Both axes of a prosthetic thumb need a gear that stands still on the thumb's root while a worm travels round it. One design must serve both.

The worm is hardened, right-hand, single-start, module 0.7, with a pressure angle of 14.5° and a pitch diameter of 5.8 mm, 9 mm from the gear's axis. Sixteen turns of it are one full turn. The gear sits on a 4 mm pin, made 0.03 mm under size. The root offers a flat face, 3.18 mm from the axis and at least 4 mm to either side of centre, to hold it from turning. The worm works from directly opposite that face to 92° round.

The narrower of the two windows is 4.1 mm wide and must centre the gear. It has to hold 3 Nm at rest. 600 a year.

A gear that must not turn needs a key, and the root's flat face can be one. The wheel gets a matching flat, 3.2 mm from its axis. The root's face stands at 3.18 mm, so it presses by 0.02 mm and takes up the play on the pin. Acting 4 mm off centre, it holds 3 Nm with 750 N. The flat is ground with the bore, since that fit depends on it.

The flat cuts away the teeth on its own side only. At the tips they start 62° from its middle, which leaves the whole path of the worm toothed.

Of 16 teeth, 13.6 mm over the tips, 11 remain. They are milled gap by gap with a throat that wraps the worm, so that they touch along lines. At 3 Nm they carry 536 N, which calls for 16MnCr5, case-hardened to 60 HRC.

The plain 4 mm rim has no hubs. It leaves 0.05 mm a side in the window and so centres itself.

The model, in FreeCAD:

```python
"""Thumb wheel."""

import math
import FreeCAD as App
import Part
from FreeCAD import Vector

MODULE = 0.7
TEETH = 16
PRESSURE_ANGLE = 14.5
BACKLASH = 0.025  # taken off worm and wheel alike
CENTRES = 9
WHEEL_D, WORM_D = MODULE * TEETH, 5.8
SHIFT = CENTRES - (WHEEL_D + WORM_D) / 2
WHEEL_TIP = WHEEL_D / 2 + SHIFT + MODULE
WHEEL_FACE, WHEEL_CHAMFER = 4, 0.3
WHEEL_ROOT, THROAT_R, ROOT_ROUND = WHEEL_TIP - 2.25 * MODULE, 5, 0.25  # the floor of a gap: its radius in the middle, its arc round the worm, and the height of its corners
CORNER_SHARE = 0.35  # of the floor's width, for each corner
FOOT_RELIEF = 0.01  # each flank falls back toward its foot, clear of the worm's crest
WHEEL_FLAT = 3.2  # a thumb wheel bears on the root with a flat, this far from its axis
WORM_LEAD = math.pi * MODULE
PIN_D = 4


def lathed(*corners):
    """An anticlockwise outline of (radius, z) turned about z."""
    points = [Vector(-radius, 0, z) for radius, z in corners]  # the seam is on -x, where the flat takes it away
    return Part.Face(Part.makePolygon(points + points[:1])).revolve(Vector(0, 0, 0), Vector(0, 0, 1), 360)


def tangent_arc(start, tangent, end):
    """An arc that leaves start along the unit vector tangent and runs to end."""
    chord = end - start
    along = chord * (1 / chord.Length)
    middle = start + (tangent + along) * (chord.Length / (2 * (1 + tangent.dot(along))))
    return Part.Arc(start, middle, end).toShape()


def throat(z):
    """The wheel's root radius at z across the face: it follows the worm."""
    return WHEEL_ROOT + THROAT_R - math.sqrt(THROAT_R**2 - z**2)


def flank(radius, z, hand):
    """A point on one flank of the gap on +x: the furthest that the worm's thread reaches round this circle of the wheel as both turn."""
    def reach(angle):
        depth = CENTRES - radius * math.cos(angle)
        half_thread = WORM_LEAD / 4 + BACKLASH / 2 - (math.hypot(depth, z) - WORM_D / 2) * math.tan(math.radians(PRESSURE_ANGLE))
        helix = hand * WORM_LEAD * math.atan2(z, depth) / math.tau
        return angle + (half_thread + helix - radius * math.sin(angle)) / (WHEEL_D / 2)

    in_mesh = math.acos(throat(z) / radius)
    relief = FOOT_RELIEF * max(0, 2 - (radius - throat(z)) / ROOT_ROUND) ** 2
    angle = hand * (max(reach(in_mesh * k / 100) for k in range(-100, 101)) + relief / radius)
    return Vector(radius * math.cos(angle), radius * math.sin(angle), z)


def gap_section(z):
    """The gap on +x, at z across the face: two flanks that run out past the rim, and a floor with round corners."""
    floor, foot = throat(z), throat(z) + ROOT_ROUND
    shares = [(k / 7) ** 1.5 for k in range(8)]
    flanks, feet, tips = [], [], []
    for hand in (-1, 1):
        points = [flank(foot + (WHEEL_TIP + 0.05 - foot) * s, z, hand) for s in shares]
        curve = Part.BSplineCurve()
        curve.interpolate(Points=points, Parameters=shares)
        flanks.append(curve.toShape())
        feet.append(points[0])
        tips.append(points[-1])
    ends = []
    for a, b in (feet, feet[::-1]):
        toward = a + (b - a) * CORNER_SHARE - Vector(0, 0, z)
        ends.append(toward * (floor / toward.Length) + Vector(0, 0, z))
    corners = [tangent_arc(start, edge.tangentAt(edge.FirstParameter) * -1, end) for edge, start, end in zip(flanks, feet, ends)]
    return Part.Wire([
        flanks[0],
        corners[0],
        Part.LineSegment(ends[0], ends[1]).toShape(),
        corners[1],
        flanks[1],
        Part.Arc(tips[1], Vector(WHEEL_TIP + 0.5, 0, z), tips[0]).toShape(),
    ])


def wheel_line(radius, half):
    """Radius and z over the wheel's rim, from one chamfered end to the other."""
    return ((0, -half), (radius - WHEEL_CHAMFER, -half), (radius, WHEEL_CHAMFER - half), (radius, half - WHEEL_CHAMFER), (radius - WHEEL_CHAMFER, half), (0, half))


def toothed_blank():
    """A whole throated wheel, with a tooth on +x."""
    gap = Part.makeLoft([gap_section((WHEEL_FACE + 0.1) * k / 8) for k in range(-4, 5)], True, False, False, 8)
    gaps = [gap.rotated(Vector(0, 0, 0), Vector(0, 0, 1), (k + 0.5) * 360 / TEETH) for k in range(TEETH)]
    return lathed(*wheel_line(WHEEL_TIP, WHEEL_FACE / 2)).cut(gaps)


wheel = toothed_blank()
wheel = wheel.cut(Part.makeBox(WHEEL_D, 2 * WHEEL_D, 2 * WHEEL_FACE, Vector(-WHEEL_FLAT - WHEEL_D, -WHEEL_D, -WHEEL_FACE)))
wheel = wheel.cut(Part.makeCylinder(PIN_D / 2, 2 * WHEEL_FACE, Vector(0, 0, -WHEEL_FACE)))

result = wheel
Part.show(result)
```
